Each oar of a small swimming robot has a shaft that hangs on a rubber joint at its inner end and slides and rocks in a slot. From the joint's middle, a bead 1.9 mm thick and 6 mm long on a 0.8 mm neck lies 2.44 mm out; the slot's throat, 3.3 mm wide and 4.6 mm high, lies 9.3 to 12.3 mm out as the oar swings from 32° forward to 41° back, and inside it the slot is 8.2 mm high. A blade is fixed on from 37 mm to 93 mm. A finger presses on its inner end with 1.2 N, in water of up to 75 °C. The yearly number is 40.

Bending at the throat governs. With the oar square the finger acts 28 mm outside it, so the moment is 34 N mm. A section 2 mm thick and 4 mm high, with 0.4 mm edges, sees 13 MPa; PA12 in water at 75 °C yields at about 20 MPa, which leaves a factor of 1.5. It can't be much thicker: swept by 41°, 2 mm already takes up 2.65 mm of the 3.3 mm throat.

I sinter it in PA12 lying on its narrow side, so that it bends within the layers. The inner end is a socket of 3.8 mm diameter with a keyhole drilled to 2.25 mm and entered from below. It is lowered over the bead in plain view, and its 0.8 mm roof then rests there; the slot leaves only 0.3 mm above it, so it can't lift off. The socket tapers into the plain section by 6 mm, well before the throat. The weak point is misuse: if the drive is locked, about 1.4 N at the blade's tip breaks the shaft when cold and dry, and in water at 75 °C about 0.6 N bends it for good.

CAD program (build123d, mm):

```python
"""Fin shaft. Its socket comes down over the root joint's bead, and the slot's roof keeps it there. Nowhere is it weaker than its plain 2 x 4 section."""

import math
from build123d import *

LEAD_IN = 0.3
SCATTER = 0.25  # of a sintered size, either way
NECK = 0.8
HINGE_WIDTH = 6
HINGE_FREE = 2.7
KEYHOLE, KEY_WALL, LIP = 2.2, 0.8, 0.45
LIP_GAP = NECK + 2 * SCATTER  # as sintered it passes the thickest neck, and stops the smallest bead
BORE = KEYHOLE / 2
SOCKET = BORE + KEY_WALL  # outer radius
LIP_SPREAD = math.degrees(math.asin((LIP_GAP / 2 + LIP) / (BORE + LIP)))
BEAD_AT = HINGE_FREE / 2 + (BORE + LIP) * math.cos(math.radians(LIP_SPREAD))  # from the middle of its hinge
SHAFT_THICK, SHAFT_HIGH, SHAFT_END, SHAFT_EDGE = 2, 4, 93, 0.4
SHAFT_BLEND = 6  # the shaft's socket tapers into it up to here


def keyhole(flare):
    """The seat of a rubber bead at the origin, open toward Y between two round lips."""
    with BuildSketch() as outline:
        with BuildLine():
            CenterArc((0, 0), BORE, 90 + LIP_SPREAD, 360 - 2 * LIP_SPREAD)
            for way in (1, -1):
                out = Vector(0, 1).rotate(Axis.Z, way * LIP_SPREAD)
                ThreePointArc(out * BORE, out * (BORE + LIP) + out.rotate(Axis.Z, -way * 90) * LIP, out * (BORE + 2 * LIP))
                Line(out * (BORE + 2 * LIP), out * flare)
            CenterArc((0, 0), flare, 90 - LIP_SPREAD, 2 * LIP_SPREAD)
        make_face()
    return outline.sketch


def bead_seat(entry, floor=HINGE_WIDTH / 2, flare=SOCKET + LEAD_IN):
    """The room for a bead along Z: it comes in by a countersink at Z = entry, and stops at Z = -floor."""
    with BuildPart() as part:
        with BuildSketch(Plane.XY.offset(-floor)):
            add(keyhole(flare))
        extrude(amount=floor + entry + KEY_WALL)
        with Locations((0, 0, entry)):
            Cone(BORE - LEAD_IN / 2, BORE + 2.5 * LEAD_IN, 3 * LEAD_IN)
    return part.part


def shaft_seat():
    """A shaft's keyhole, entered from below."""
    return Pos(BEAD_AT, 0, 0) * Rot(Z=90) * Rot(Y=180)


high = HINGE_WIDTH + KEY_WALL
with BuildPart() as part:
    with BuildSketch(Plane.YZ.offset(SHAFT_BLEND)):
        RectangleRounded(SHAFT_THICK, SHAFT_HIGH, SHAFT_EDGE)
    extrude(amount=SHAFT_END - SHAFT_BLEND)
    chamfer(part.edges().group_by(Axis.X)[-1], LEAD_IN)
    with BuildSketch(Plane.YZ.offset(SHAFT_BLEND)):
        RectangleRounded(SHAFT_THICK, SHAFT_HIGH, SHAFT_EDGE)
    with BuildSketch(Plane.YZ.offset(BEAD_AT + BORE)):
        with Locations((0, KEY_WALL / 2)):
            RectangleRounded(2 * SOCKET - KEY_WALL, high, SHAFT_EDGE)
    loft(ruled=True)
    with Locations((BEAD_AT, 0, KEY_WALL / 2)):
        Cylinder(SOCKET, high)
    with Locations(shaft_seat()):
        add(bead_seat(HINGE_WIDTH / 2), mode=Mode.SUBTRACT)

result = part.part
```
